- The top joint of a circuit breaker's spring toggle: two links swing here on a lever called the cradle.
- Positions along the pin are from the cradle's mid-plane.
- The cradle is 2 mm thick, with a 3.15 mm hole, and turns on the pin. On its own pivot it can shift 0.1 mm to either side.
- One link on each side, 1.5 mm thick, with a 3.1 mm hole. Inner faces at ±1.15 mm, outer faces at ±2.65 mm.
- Two main springs sweep past the ends of the joint whenever the handle moves; their coils come to ±3.7 mm.
- Worst load, just before the toggle snaps: two springs at 204 N plus 123 N from the contacts, 531 N in all.
- The joint is never taken apart, and must last 8,000 operations.
- Yearly need: 60,000.

Space at the ends decides this pin: between each link and the passing spring there is only 3.7 - 2.65 = 1.05 mm. A rivet with heads 0.9 mm high would leave 0.15 mm, and side play takes more than that: the pin can shift 0.15 mm in the cradle, and the cradle 0.1 mm on its pivot. Such a head could reach 3.55 + 0.15 + 0.1 = 3.8 mm, which is 0.1 mm into the spring. Both heads are therefore 0.6 mm high: they reach 3.25 + 0.15 + 0.1 = 3.5 mm at most, which leaves 0.2 mm with all this play on one side.

- **Heads.** Both are 4.6 mm across, so they cover the links' 3.1 mm holes by 0.75 mm all round. Both must be closed at assembly, with a link put on from each end: a 3.1 mm hole passes neither a finished head nor the shank's 4 mm shoulder (see below).
- **Shank.** It is 5.3 mm long between the heads: 3 mm thick in the links, with a shoulder 4 mm thick and 2.3 mm long between them. Its 3 mm ends are cut by the load at two faces: 531 / 2 / 7.07 mm² = 38 MPa, which is low for this steel.
- **Material.** 23MnB4 is left soft, because a hardened end would crack when riveted. It is zinc plated.

The rivet grips the links, while the cradle turns on it with 0.15 mm of play. A straight shank couldn't do this: nothing on it would hold the links apart, so closing the second head could press them onto the cradle and jam the toggle. The shoulder keeps them 2.3 mm apart, 0.3 mm more than the cradle's thickness. It doesn't pass the cradle's 3.15 mm hole, so the cradle's designer is asked to open this to 4.15 mm.

CAD program (CadQuery, mm):

```python
"""Cradle pin."""

import cadquery as cq

TENON_D = 3
SHOULDER_D = 4  # the cradle turns on the shoulder, which holds the links apart
HEAD_H = 0.6  # clears the main springs with all side play on one side
LINK_T = 1.5
UPPER_X = 1.15


def rivet(d, head_d, grip, shoulder_d, shoulder):
    half = [(shoulder_d / 2, shoulder), (d / 2, shoulder), (d / 2, grip), (head_d / 2, grip), (head_d / 2, grip + HEAD_H), (0, grip + HEAD_H)]
    return [(r, -z) for r, z in reversed(half)] + half


CRADLE_PIN = rivet(TENON_D, 4.6, UPPER_X + LINK_T, SHOULDER_D, UPPER_X)

result = cq.Workplane("XZ").polyline(CRADLE_PIN).close().revolve(360, (0, 0), (0, 1))
```
